- Fixed arm of a planetary gear: holds three planet pins and passes their reaction to a standing shaft.
- Datum: the shaft shoulder that it is pushed against; lengths run outboard, angles from the first key.
- Shaft: 19.05 mm across to 19.5 mm, then 18.96 mm to 25 mm. Two keys, 6 mm wide, stand 2.5 mm proud at 0 and 180°, from 2 to 24 mm.
- Pins: 12.03 mm across, at radius 41.25 mm and 90, 210 and 330°. Each is loaded with 1,185 N, 8.5 mm inboard of the datum.
- Bearing inner ring at 26.5 mm: it leans on this part through 0.7 mm of shims (17.1 x 24 mm), with 0.1 mm of float.
- Stud heads sweep past at 8.5 mm, between radii 40 and 60 mm. Beyond 13 mm stay within 45 mm across.
- Torque: 147 N m, reversing, in grease.
- Yearly need: 3,000.

147 N m must pass through a 19 mm seat, so the part is turned from quenched and tempered 42CrMo4 bar.

The bore is 19.00 mm, a press of 0.05 mm. In the 36 mm hub this gives about 199 MPa, and at a friction of 0.12, less the keyways, a little over 200 N m. Two broached keyways back the press up and set the angle. The shaft's slimmer end lets the keys enter before the press begins.

The plate is 7 mm thick and clears the stud heads by 1.5 mm. The overhung pin presses on its hole with up to about 159 MPa: 145 from tilting, 14 from the direct load. The steel bears this easily. At 102 mm across, 3.75 mm of metal stays outside each pin hole.

The hub runs on to 25.7 mm, to meet the shims and take the bearing's thrust. Three 24 mm holes between the pins save about 75 g.

CAD program (CadQuery, mm):

```python
"""Carrier. Its press seat alone holds 200 N m against a reaction of 147 at peak; the keys clock it and back the seat up.

Z runs outboard; the datum, the shaft's shoulder, lies at z = 61.5, and the first key on +X."""

import cadquery as cq

LEAD_IN = 0.5
OUTER_BEARING_Z = 88
SHIM, END_FLOAT = (17.1, 24, 0.7), 0.1  # shim rings DIN 988 17 x 24, picked at assembly to leave the bearing this end float
CARRIER_SEAT = 19
CARRIER_KEY = (6, 6, 22)
CARRIER_KEY_DEPTH = 3.5
MODULE = 1.25
SUN_TEETH = 24
PLANET_TEETH = 42
PLANETS = 3
PLANET_R = MODULE * (SUN_TEETH + PLANET_TEETH) / 2
PIN_D = 12
CARRIER_D, CARRIER_Z0, CARRIER_Z1, CARRIER_HUB_D, CARRIER_HOLE_D, CARRIER_HOLE_R = 102, 61.5, 68.5, 36, 24, 34
CARRIER_END = OUTER_BEARING_Z - END_FLOAT - SHIM[2]
HUB_FILLET, HUB_CHAMFER, SEAT_CHAMFER = 1.5, 1, 0.3

CARRIER_KEY_FLOOR = CARRIER_SEAT / 2 - CARRIER_KEY_DEPTH
CARRIER_KEYWAYS = 2 * (CARRIER_KEY_FLOOR + CARRIER_KEY[1] + 0.3)
PLANET_ANGLE = 90

# the outline's points are (radius, z)
carrier = (
    cq.Workplane("XZ")
    .moveTo(CARRIER_SEAT / 2 + SEAT_CHAMFER, CARRIER_Z0)
    .lineTo(CARRIER_D / 2 - LEAD_IN, CARRIER_Z0)
    .lineTo(CARRIER_D / 2, CARRIER_Z0 + LEAD_IN)
    .lineTo(CARRIER_D / 2, CARRIER_Z1 - LEAD_IN)
    .lineTo(CARRIER_D / 2 - LEAD_IN, CARRIER_Z1)
    .lineTo(CARRIER_HUB_D / 2 + HUB_FILLET, CARRIER_Z1)
    .tangentArcPoint((CARRIER_HUB_D / 2, CARRIER_Z1 + HUB_FILLET), relative=False)
    .lineTo(CARRIER_HUB_D / 2, CARRIER_END - HUB_CHAMFER)
    .lineTo(CARRIER_HUB_D / 2 - HUB_CHAMFER, CARRIER_END)
    .lineTo(CARRIER_SEAT / 2 + SEAT_CHAMFER, CARRIER_END)
    .lineTo(CARRIER_SEAT / 2, CARRIER_END - SEAT_CHAMFER)
    .lineTo(CARRIER_SEAT / 2, CARRIER_Z0 + SEAT_CHAMFER)
    .close()
    .revolve(360, (0, 0), (0, 1))
)

carrier = (
    carrier.copyWorkplane(cq.Workplane("XY", origin=(0, 0, CARRIER_Z1)))
    .polarArray(PLANET_R, PLANET_ANGLE, 360, PLANETS)
    .hole(PIN_D)
    .copyWorkplane(cq.Workplane("XY", origin=(0, 0, CARRIER_Z1)))
    .polarArray(CARRIER_HOLE_R, -PLANET_ANGLE, 360, PLANETS)
    .hole(CARRIER_HOLE_D)
)

keyways = cq.Workplane("XY", origin=(0, 0, CARRIER_Z0)).box(
    CARRIER_KEYWAYS, CARRIER_KEY[0], CARRIER_END - CARRIER_Z0, centered=(True, True, False)
)

result = carrier.cut(keyways)
```
